Inside the dry base of a robot arm, a cable clamp 20 mm deep, 100 mm wide and 30 mm high must be carried behind an upright connector plate, so that up to 3 kg of harness does not hang on the connectors; 300 carriers are needed a year. Measured from the plate's inner face, its centreline and the line of its two M5 threads, those threads lie 44 mm left and 13 mm right, while the clamp's middle is 79 mm inward, its underside 12 mm below the line, and its two M4 screws are 44 mm either side of centre. Two connector inserts stand 14 mm inward: one spans 29 mm left to 5 mm right and reaches down to 9.5 mm below the line, the other spans 21 to 55 mm right and reaches 3 mm below it.

The clamp needs a level seat far behind the plate, but the connectors leave only narrow places to fix it. One piece of 3 mm galvanised sheet, laser cut and bent, does both jobs without a weld or later coating.

Two ears, each 12 mm wide, turn up against the plate. The right one stands in the 16 mm gap between the inserts, with 2 mm free on either side. The seat passes 2.5 mm under the deeper insert. Between the ears the sheet stops 9 mm from the plate, clear of the bends, which have a 3 mm inside radius.

The load of 30 N at 79 mm gives 2.4 N m. The right ear stands nearer the middle and takes 44/57 of it, 1.8 N m. Its section modulus is 12 × 3² / 6 = 18 mm³, so the stress is about 100 MPa.

The sheet is too thin for good M4 threads, so two 5.4 mm holes take self-clinching nuts. The screws can then be tightened from above. M4 clinch nuts need about 7 mm from the hole's centre to the sheet's edge, or the edge bulges and the nut holds less. A seat as wide as the clamp, 100 mm, would leave only 6 mm, so the seat is 102 mm wide and stands out 1 mm on either side of the clamp.

The part in CadQuery (millimetres):

```python
"""Clamp shelf.

x runs inward, y to the right as one faces the plate from inside, and z up.
The plate's inner face lies at x = -249, its centreline at y = 0 and the line of its M5 threads at z = 58.
"""

import cadquery as cq

CLEAR_M5 = 5.5
CLINCH_HOLE = 5.4
BASE_BOX_X = -249
JAW = (20, 100, 15)
JAW_X = -170
JAW_HOLES = [(0, -44), (0, 44)]
SHELF_Z, SHELF_T, SHELF_BEND_R, SHELF_END = 46, 3, 3, JAW_X + JAW[0] / 2
SHELF_EARS, SHELF_EAR_W, SHELF_SCREW_Z, SHELF_EAR_Z = (-44, 13), 12, 58, 65  # one ear stands between the sockets' inserts

SHELF_R = SHELF_BEND_R + SHELF_T
SHELF_START = BASE_BOX_X + SHELF_R + SHELF_T  # between the ears it stops short of their bend
SHELF_W = JAW[1] + 2  # leaves 7 mm from the clinch nuts' centres to the side edges

x, t, under = BASE_BOX_X, SHELF_T, SHELF_Z - SHELF_T

shelf = cq.Workplane("XY", origin=(SHELF_START, 0, under)).box(
    SHELF_END - SHELF_START, SHELF_W, t, centered=(False, True, False)
)

for y in SHELF_EARS:
    ear = (
        cq.Workplane("XZ", origin=(0, y, 0))
        .moveTo(x, SHELF_EAR_Z)
        .lineTo(x, under + SHELF_R)
        .tangentArcPoint((x + SHELF_R, under), relative=False)
        .lineTo(SHELF_END, under)
        .lineTo(SHELF_END, SHELF_Z)
        .lineTo(x + t + SHELF_BEND_R, SHELF_Z)
        .tangentArcPoint((x + t, SHELF_Z + SHELF_BEND_R), relative=False)
        .lineTo(x + t, SHELF_EAR_Z)
        .close()
        .extrude(SHELF_EAR_W / 2, both=True)
    )
    shelf = shelf.union(ear)

# screw holes in the ears
shelf = (
    shelf.copyWorkplane(cq.Workplane("YZ", origin=(x + t, 0, 0)))
    .pushPoints([(y, SHELF_SCREW_Z) for y in SHELF_EARS])
    .hole(CLEAR_M5, t)
)

# clinch nut holes under the jaw
shelf = (
    shelf.copyWorkplane(cq.Workplane("XY", origin=(JAW_X, 0, SHELF_Z)))
    .pushPoints(JAW_HOLES)
    .hole(CLINCH_HOLE, t)
)

result = shelf
```
